- Job: carry a flight-control board, with its gyro, above the plastic frame of a small quadcopter, and keep the rotors' shake out of the gyro. Four parts share the board.
- The board with its components weighs 3.5 g. The rotors shake the frame at about 240 Hz in hover; no more than a quarter of that should reach the board.
- Datum: craft centre, top of the frame's plate. The board's underside is 6.8 mm up. The parts stand on the x and y axes, 8.4 mm either side of the centre, and the frame can have a raised seat under each.
- Footprint: up to 6.5 mm square.
- No screw may touch the board. Stops 0.5 mm under it catch a hard push, so it must sag much less than that at rest.
- Indoor, dry.
- 400,000 a year.

To pass a quarter or less at 240 Hz, the board must ring at no more than 240 / √5 = 107 Hz. Rubber of this size would be far too stiff, so I take soft polyurethane foam of about 0.06 MPa.

A block 6 mm square and 6 mm thick gives 0.06 x 36 / 6 = 0.36 N/mm, and four give 1.44. With 3.5 g on them the board rings at about 100 Hz, and 1 / ((240/100)² - 1) = 0.21 of the shake gets through. At rest it sags by 0.034 N / 1.44 = 0.02 mm, far from the stops. The foam's real stiffness in use is still to be tested.

Both faces are self-adhesive, so the pad alone holds the board. It is die-cut from strip, with 1 mm corners. A seat 0.8 mm high on the frame makes up the rest of the 6.8 mm.

The model, in build123d:

```python
"""Board pad. The origin is the centre of its underside, which stands 0.8 mm above the frame's plate and 8.4 mm from the craft's centre."""

from build123d import *

PAD = 6
PAD_T = 6
PAD_CORNER = 1
width = PAD
length = PAD
thickness = PAD_T

with BuildPart() as pad:
    with BuildSketch():
        RectangleRounded(width, length, PAD_CORNER)
    extrude(amount=thickness)

result = pad.part
```
